We need a lid for a small string reel that the owner can take off by hand, at about 30 N. Measure from the potentiometer's mounting face, Z along the shaft, X toward the fingers and Y to the top, away from the hand.

The lid sits on a rim at Z = 2.6, 33.5 mm across. Inside the rim a spigot of 15.35 mm radius rises to 5.4. It is 0.2 narrower square to the line through two pockets, which lie at 45° and 225°, Z = 3.8, each about 6 mm wide and 0.4 deep. Under the one at 225° the rim has a notch for a fingernail, 5 wide and 0.8 high.

The spool turns inside: 14.9 mm radius, from Z = 5.8 to 13.0, free to lift off its 6 mm shaft unless you stop it. The shaft ends at 15. The string is 0.7 mm, must not escape over the spool's rims, and leaves toward the fingers at Z = 8.8, 46° from the top.

A neighbouring foot lies 17.2 mm from the axis, and the next reel begins at Z = 17, near the foot. The reels slide off the hand plate by hand, one after another from the little finger's side. 500 a year.

The lid does three jobs: it keeps the spool on, keeps the string in its groove and sets where the string leaves. It is a PLA cup, 33.5 mm across and 11.8 high, printed face down so that its inside is open upward.

Round the spool the bore is 15.3 mm in radius. That leaves 0.4 of running gap, less than the string's 0.7. A low bead round the centre hole, at Z = 13.2, stops the spool's hub with 0.2 of float, so only a small ring ever rubs. The hole is 7.5 mm and clears the shaft, which shows in it.

The skirt is 1.2 thick. Two opposite barbs, 6 wide, catch by 0.3 in the spigot's pockets. As they ride out, the plain skirt goes oval and draws in where the spigot is narrower, so no slits are needed. The lid must rise 10.4 to clear the spool, and the next reel leaves it only 2.6. Where one stands in front, the owner first slides the lid's own reel off the hand plate.

The string leaves through a slot 3.6 × 2.2 mm.

CAD program (CadQuery, mm):

```python
"""Cover."""

import math
import cadquery as cq

PLAY = 0.2  # a side, on printed slides
WALL = 1.2
LEAD_IN = 0.4
COVER_D, COVER_FROM, COVER_TO, COVER_FACE, COVER_HOLE = 33.5, 2.6, 14.4, 1, 7.5
SPIGOT_R = COVER_D / 2 - WALL - PLAY
SPIGOT_TO = 5.4
BARB_CLOCK, BARB_W, BARB_CATCH, BARB_Z, BARB_LAND, BARB_RAMP = 45, 6, 0.3, 3.8, 0.3, 35
SHIM_BORE = 10
SPOOL_R = 14.9
SPOOL_FROM = 5.8
SPOOL_TO = COVER_TO - COVER_FACE - 2 * PLAY
HUB_R = (SHIM_BORE - PLAY) / 2
EXIT_ANGLE, EXIT_Z, EXIT_L, EXIT_W = 46, 8.8, 3.6, 2.2  # where the string leaves the cover, from the top


def barbs(play):
    """The cover's two barbs; with play, their pockets in the spigot."""
    tip, root = SPIGOT_R - BARB_CATCH - play, SPIGOT_R + PLAY + 0.1
    land, ramp = BARB_LAND / 2, (root - tip) / math.tan(math.radians(BARB_RAMP))
    ring = (
        cq.Workplane("XZ")
        .polyline([(tip, BARB_Z - land), (root, BARB_Z - land - ramp), (root, BARB_Z + land + ramp), (tip, BARB_Z + land)])
        .close()
        .revolve(360, (0, 0, 0), (0, 1, 0))
    )
    bar = (
        cq.Workplane("XY", origin=(0, 0, COVER_FROM))
        .rect(COVER_D, BARB_W + 2 * play)
        .extrude(SPIGOT_TO)
        .rotate((0, 0, 0), (0, 0, 1), BARB_CLOCK)
    )
    return ring.intersect(bar)


r, shroud = COVER_D / 2, SPOOL_R + 2 * PLAY  # the gap round the spool's rim is too narrow for the string
inside, bead = COVER_TO - COVER_FACE, SPOOL_TO + PLAY
cover = (
    cq.Workplane("XZ")
    .polyline([
        (r - WALL + PLAY, COVER_FROM), (r, COVER_FROM), (r, COVER_TO - LEAD_IN), (r - LEAD_IN, COVER_TO), (COVER_HOLE / 2, COVER_TO),
        (COVER_HOLE / 2, bead), (HUB_R, bead), (HUB_R, inside), (shroud, inside), (shroud, SPOOL_FROM), (r - WALL, SPIGOT_TO),
        (r - WALL, COVER_FROM + PLAY),
    ])
    .close()
    .revolve(360, (0, 0, 0), (0, 1, 0))
    .union(barbs(0))
)
string_exit = (
    cq.Workplane("XZ", origin=(0, r, EXIT_Z))
    .slot2D(EXIT_L, EXIT_W)
    .extrude(1.5 * WALL, both=True)
    .rotate((0, 0, 0), (0, 0, 1), -EXIT_ANGLE)
)

result = cover.cut(string_exit)
```
